A robot's column must turn a little more than once round before it is stopped. A fin on the column therefore pushes a sliding stop along a slot in the fixed base, until a buffer strikes the base. Heights are from the slot's floor.

1. Slot: 90.5 wide, 24.5 high, closed above by a 15 mm plate with an opening 56 wide.
2. Fin: 36 thick, lower edge at 55.5; it arrives from either side, turned up to 7 degrees. Cables hang from 105 up.
3. Under the slot is a well 76 wide, 74 deep and 288 long.
4. Two bought buffers, 63 across and 40 long with M12 studs, face the well's ends, centred 36 below the floor.
5. Travel: 80.5 each way.
6. Load: 150 kN through fin and buffer, only in a collision.
7. 1,500 a year.

The fin pushes well above the slot and the buffer answers well below it, so the piece is a slide with a dog on top and a heel beneath. Welded on, both would have seams at their most stressed corners. I drop forge it in C45 on its side and mill the working faces.

The slide is 110 by 90 by 24, which leaves 0.5 mm of play. Its length resists tipping under the plate.

The dog is 46 square and reaches 80 up, so the fin overlaps it by 24.5. At its root a 5 mm fillet just fits the 56 mm opening. Above the fillet, 150 kN × 38.8 mm on 46³/6 gives about 360 MPa. The turned fin bears on the dog's outer corner, about 16 mm off its axis, and 150 kN × 16 mm on 0.208 × 46³ adds about 120 MPa of shear: about 410 MPa together. Forged C45 this thick yields at about 305 MPa normalised and 370 quenched and tempered, so the forging must be quenched and tempered. A full blow still bends the dog a little, but fully yielded it carries 370 × 46³/4, or 9.0 kN m, against the 5.8 of the blow. The stop is therefore replaced after a full blow.

The heel, 44 by 64 and 66 deep, has one M12 thread right through for both buffers.

CAD program (FreeCAD, mm):

```python
"""Trailing stop."""

import FreeCAD as App
import Part
from FreeCAD import Vector

X = Vector(1, 0, 0)  # y ahead, x to the robot's right

BUFFER_D, BUFFER_STUD = 63, 12  # pressed squarely against a solid seat, and renewed after a collision
TRAIL_L, TRAIL_W, TRAIL_H, TRAIL_R = 110, 90, 24, 10  # the trailing stop of axis 1 slides under a keeper in the box's roof
DOG_L = 46
DOG_W = 46
DOG_TOP = 80
DOG_R = 5
HEEL_L, HEEL_W, HEEL_H, HEEL_BUFFER = 44, 64, 66, 36  # its heel carries two buffers in a well under the slot


def oblong(length, width, radius, z, height):
    box = Part.makeBox(length, width, height, Vector(-length / 2, -width / 2, z))
    upright = [e for e in box.Edges if abs(e.tangentAt(e.FirstParameter).z) > 0.9]
    return box.makeFillet(radius, upright)


slab = oblong(TRAIL_L, TRAIL_W, TRAIL_R, 0, TRAIL_H)
dog = oblong(DOG_L, DOG_W, DOG_R, TRAIL_H, DOG_TOP - TRAIL_H)
heel = oblong(HEEL_L, HEEL_W, DOG_R, -HEEL_H, HEEL_H)
stop = slab.fuse(dog).fuse(heel).removeSplitter()

# the roots of the dog and the heel
roots = [e for f in stop.Faces for w in f.Wires if not w.isSame(f.OuterWire) for e in w.Edges]
stop = stop.makeFillet(DOG_R, roots)

# the buffers' tapped hole, right through the heel
stop = stop.cut(Part.makeCylinder(BUFFER_STUD / 2, HEEL_L + 4, Vector(-HEEL_L / 2, 0, -HEEL_BUFFER), X))

result = stop
Part.show(result)
```
